Rain and grit must stay out of the front half of a robot's hull, 370 mm wide, under a removable cover; 25 are built a year. From the middle axle and the ground, the nose's outer face stands 429 mm ahead and rises from 136 to 254 mm, the cover's outer face then slopes up to a deck 331 mm high at 256 mm ahead, and the deck runs back to a box wall whose inner face is 7 mm ahead. A bar behind the nose, up to 182 mm high, has M8 threads at ±164 mm, 166 mm up, and M6 at 0, ±31 and ±93 mm, 163 mm up; their bolts also clamp a 3 mm strip over the cover's nose, up to 181 mm high. Ledges at ±170 mm, 328 mm up like the hull's edges beside them, have M5 threads 232 and 30 mm ahead and M6 at 95 and 55 mm. A towing fitting pulls 400 N forward on an M6 screw in the middle, 240 mm up.

Nose, slope and deck can be one sheet, so there is no seam facing the rain. I take 3 mm 5052, which folds well at a 4 mm inside radius, cut by laser and bent twice across its full width: 66° at the brow and 24° where the deck begins. The sides stay flat and rest on the hull's edges, so no corners need welding. Left as bare metal, these side joints would let rain in, with no screw for about 300 mm between the nose bar and the deck, and so would the joint under the box wall. I therefore bed them in non-setting sealant: a 3 mm bead goes along the hull's edges before the cover is screwed down, and another under the box wall before that is set on the deck. Spread over an edge 5 mm wide, such a bead still fills a gap of 1.4 mm. It never hardens, so the cover can be taken off, drawn forward from under the box wall. When it goes back, the hull's edges get a fresh bead; the box stays in place, so its new bead goes along the foot of the wall, outside.

The towing pull settles the thickness. It draws the sheet away from the nose bar and bends it over the top of the clamping strip, 59 mm below the screw, with 400 × 59 = 24 N m. If a width of 150 mm shares this, the stress is about 105 MPa, roughly half the sheet's yield, and the brow fold helps.

The 8.7 mm hole for that screw's pressed-in nut ends about 5 mm from the bend. Cut beforehand, it could be pulled out of round, so it is drilled after folding. All other holes are plain clearance holes and come from the laser.

The model, in OpenSCAD:

```openscad
// Bonnet.

$fn = 96;
eps = 0.01;

CLEAR = [[3, 3.2], [4, 4.5], [5, 5.5], [6, 6.6], [8, 9], [10, 11]];  // clearance holes
CLINCH_HOLE = [[4, 5.4], [5, 6.4], [6, 8.7]];
SHEET = 3;
PLATE = 5;
HULL_HALF = 185;
NOSE_Y = -429;
BROW_Z = 254;
DECK_Z = 331;
DECK_Y = -256;
WALL_X = HULL_HALF - PLATE;
EDGE_Z = DECK_Z - SHEET;
STRIP_Z = 136;
STRIP_BOLTS = [[-164, 166], [164, 166]];
LEDGE_W = 20;
LEDGE_X = WALL_X - LEDGE_W / 2;
BONNET_SCREW_YS = [-232, -30];
BOX_Y0 = -10;
BUMPER_Z = 163;
FRONT_RAIL_Y = -75;
BUMPER_BOLT_XS = [-93, -31, 31, 93];
TAB_PITCH = 40;
TOW_LINK_L = 77;
TOW_TOP = BUMPER_Z + TOW_LINK_L;
DECK_BOLT_YS = [for (s = [-1, 1]) FRONT_RAIL_Y + s * TAB_PITCH / 2];
BEND_R = 4;  // inside radius of the bends
BACK_Y = BOX_Y0 + SHEET;

NOSE_BAR_TAPS = concat(
    [for (p = STRIP_BOLTS) [p[0], p[1], 8]],
    [for (x = concat([0], BUMPER_BOLT_XS)) [x, BUMPER_Z, 6]]
);
LEDGE_TAPS = concat(
    [for (y = BONNET_SCREW_YS) [y, 5]],
    [for (y = DECK_BOLT_YS) [y, 6]]
);

// The space under the sheet's outer face, drawn in by the outside bend radius;
// it runs on past the sheet's two ends
module bend_core() {
    run_on = 20;
    offset(delta = -(BEND_R + SHEET))
        polygon([
            [NOSE_Y, STRIP_Z - run_on],
            [NOSE_Y, BROW_Z],
            [DECK_Y, DECK_Z],
            [BACK_Y + run_on, DECK_Z],
            [BACK_Y + run_on, STRIP_Z - run_on]
        ]);
}

// The section of the bent sheet, y across and z up
module folded() {
    intersection() {
        difference() {
            offset(r = BEND_R + SHEET) bend_core();
            offset(r = BEND_R) bend_core();
        }
        translate([NOSE_Y - 1, STRIP_Z])
            square([BACK_Y - NOSE_Y + 1, DECK_Z - STRIP_Z + 1]);
    }
}

module nose_bore(diameter, x, z) {
    translate([x, NOSE_Y - eps, z])
        rotate([-90, 0, 0])
            cylinder(d = diameter, h = SHEET + 2 * eps);
}

module deck_bore(diameter, x, y) {
    translate([x, y, EDGE_Z - eps])
        cylinder(d = diameter, h = SHEET + 2 * eps);
}

// Fitted on a 3 mm bead of non-setting sealant along the hull's edges, with another under the box wall
module bonnet() {
    difference() {
        rotate([90, 0, 90])
            linear_extrude(height = 2 * HULL_HALF, center = true)
                folded();
        for (tap = NOSE_BAR_TAPS)
            nose_bore(lookup(tap[2], CLEAR), tap[0], tap[1]);
        for (x = [-LEDGE_X, LEDGE_X], tap = LEDGE_TAPS)
            deck_bore(lookup(tap[1], CLEAR), x, tap[0]);
        nose_bore(lookup(6, CLINCH_HOLE), 0, TOW_TOP);
    }
}

bonnet();
```
